The guard keeps the propellers of a small training quadcopter off walls, and ties the lower ends of its four posts together.

Take the drone's centre as datum, y to the rear. The posts stand on the guard's top face, on the centre lines at 30.05 mm, with M2 threads. The rotor axes are at x, y = ±30.05 mm. The propellers are 46 mm across, and their tips pass about 1 to 2 mm below that top face.

Each outer corner is clamped between a plastic bumper and a shoe by three M1.6 screws. These lie 27.5 mm from the rotor axis, at 0, 45 and 90 degrees across the outward quarter. The bumper's recess has a radius of 27.5 mm, and 2.15 mm round each screw. Two camera legs stand at x ±11.2, y -53.05, on M1.6 screws.

A corner may take 40 N toward the centre. We need 200 a year, for indoor use.

A flat plate at tip level is enough to keep blades off a wall, and it can be routed from 2.5 mm phenolic laminate without tooling. With its top face on the posts, its thickness spans the tips.

The openings are 48.5 mm across, which leaves 1.25 mm round the blades. The rim is 3 mm wide and fits the bumper's recess with 0.25 mm to spare. Small ears of 1.9 mm radius carry the bumper screws.

As a bare ring the rim would see 0.318 x 40 x 25.75 / 3.75 = 87 MPa, close to the laminate's limit, so it relies on the clamped bumper and shoe to stiffen it. That needs a test.

The lobes are open toward the centre, where a cross of 5 mm spokes joins the posts and leaves the air free. Windows lighten the webs at the sides and rear. At the front, two lugs take the camera legs. Inside corners are at least 1.2 mm in radius for the cutter.

The part in build123d (millimetres):

```python
"""Guard."""

from math import cos, radians, sin, sqrt
from build123d import *

wheelbase = 85
rotor_at = wheelbase / 2 / sqrt(2)  # the rotor axes, and the posts between them
sheet_t = 2.5
corner_r = 1.2  # inside corners of the routed plates
m2_clear = 2.2
m16_clear = 1.8
opening_r, rim_w = 24.25, 3
rim_r = opening_r + rim_w
bridge_r, bridge_w = 37, 2.8
node_in, node_out, node_flare = 28.2, 32.8, 50
cross_w = 5
tray = 12  # sets the wider middle of the cross, where the spokes meet
ear_at, ear_r, ear_step = 27.5, 1.9, 45
lug_r = 2.1
leg_screw_x = 11.2
toe_y = -23
rotors = {"rear left": (1, 1, -1, 71), "rear right": (-1, 1, 1, 70), "front right": (-1, -1, -1, 36), "front left": (1, -1, 1, 85)}
quarters = (0, 90, 180, 270)
ear_angles = (0, ear_step, 2 * ear_step)


def polar(r, angle):
    return r * cos(radians(angle)), r * sin(radians(angle))


def turned(point, angle):
    return tuple(Vector(*point).rotate(Axis.Z, angle))[:len(point)]


def mirrored(half):
    """A polygon that is symmetric about the y axis, from its right half."""
    return [*half, *((-x, y) for x, y in reversed(half))]


def inside_corners(sketch):
    """The sharp corners of a flat shape that a round cutter can't enter."""
    face, ends = sketch.face(), [(edge @ t, (edge % t) * way) for edge in sketch.edges() for t, way in ((0, 1), (1, -1))]
    middles = [(v, sum((away for at, away in ends if (at - Vector(v)).length < 1e-4), Vector())) for v in sketch.vertices()]
    return [v for v, middle in middles if middle.length > 0.05 and not face.is_inside(Vector(v) + middle.normalized() * 0.02)]


def rounded_polygon(points, radius):
    with BuildSketch(mode=Mode.PRIVATE) as shape:
        with BuildLine():
            Polyline(*points, close=True)
        make_face()
        fillet(shape.vertices(), radius)
    return shape.sketch


motor_centres = [(sx * rotor_at, sy * rotor_at) for sx, sy, _, _ in rotors.values()]
post_centres = [polar(rotor_at, a) for a in quarters]
toe_holes = [(side * leg_screw_x, toe_y - rotor_at) for side in (1, -1)]
ear_holes = [turned((rotor_at + x, rotor_at + y), q) for q in quarters for x, y in (polar(ear_at, a) for a in ear_angles)]


def guard_outline():
    """The guard without its round holes: four lobes, bridged at the sides and the rear, and a cross between the posts."""
    bridge_at = rotor_at + sqrt((rim_r + bridge_r) ** 2 - rotor_at ** 2)
    reach = rotor_at + (bridge_at - rotor_at) * rim_r / (rim_r + bridge_r)
    touch = rotor_at * bridge_r / (rim_r + bridge_r)  # a bridge meets a lobe at (reach, touch)
    with BuildSketch() as web_window:
        Polygon(*mirrored([(cross_w, node_out), (rotor_at / 2, reach - rim_w)]), align=None)
        with Locations(*motor_centres):
            Circle(rim_r, mode=Mode.SUBTRACT)
        with Locations((0, bridge_at)):
            Circle(bridge_r + bridge_w, mode=Mode.SUBTRACT)
        fillet(web_window.vertices(), corner_r)
    with BuildSketch() as camera_bay:
        Polygon(*mirrored([(leg_screw_x - lug_r, -reach - rim_w), (leg_screw_x - lug_r, -node_out)]), align=None)
        with Locations(*motor_centres):
            Circle(rim_r, mode=Mode.SUBTRACT)
        fillet(camera_bay.vertices().group_by(Axis.Y)[-1], corner_r)
    with BuildSketch() as opening:
        flare = polar(2 * cross_w, node_flare)
        side = [(tray / sqrt(2), cross_w / 2), (node_in, cross_w / 2), (node_in + flare[0], cross_w / 2 + flare[1])]
        add(rounded_polygon([*side, *((y, x) for x, y in reversed(side))], 2 * corner_r))
        with Locations((rotor_at, rotor_at)):
            Circle(opening_r)
    with BuildSketch() as guard:
        Polygon(*(turned((reach, side * touch), q) for q in quarters for side in (-1, 1)), align=None)
        with PolarLocations(bridge_at, 4):
            Circle(bridge_r, mode=Mode.SUBTRACT)
        with Locations(*motor_centres):
            Circle(rim_r)
        with Locations(*ear_holes):
            Circle(ear_r)
        add(camera_bay.sketch, mode=Mode.SUBTRACT)
        with Locations(*((side * (leg_screw_x + touch + 1) / 2, -reach) for side in (1, -1))):
            Rectangle(touch + 1 - leg_screw_x, rim_w, align=(Align.CENTER, Align.MIN))
        with Locations(*((x, y + lug_r / 2) for x, y in toe_holes)):
            SlotCenterToCenter(lug_r, 2 * lug_r, rotation=90)
        fillet(inside_corners(guard.sketch_local), corner_r)
        for angle in quarters:
            add(opening.sketch, rotation=angle, mode=Mode.SUBTRACT)
        for angle in (0, 90, 270):
            add(web_window.sketch, rotation=angle, mode=Mode.SUBTRACT)
    return guard.sketch


with BuildPart() as guard:
    extrude(guard_outline(), amount=sheet_t)
    with Locations(*post_centres):
        Hole(m2_clear / 2)
    with Locations(*ear_holes, *toe_holes):
        Hole(m16_clear / 2)

result = guard.part
```
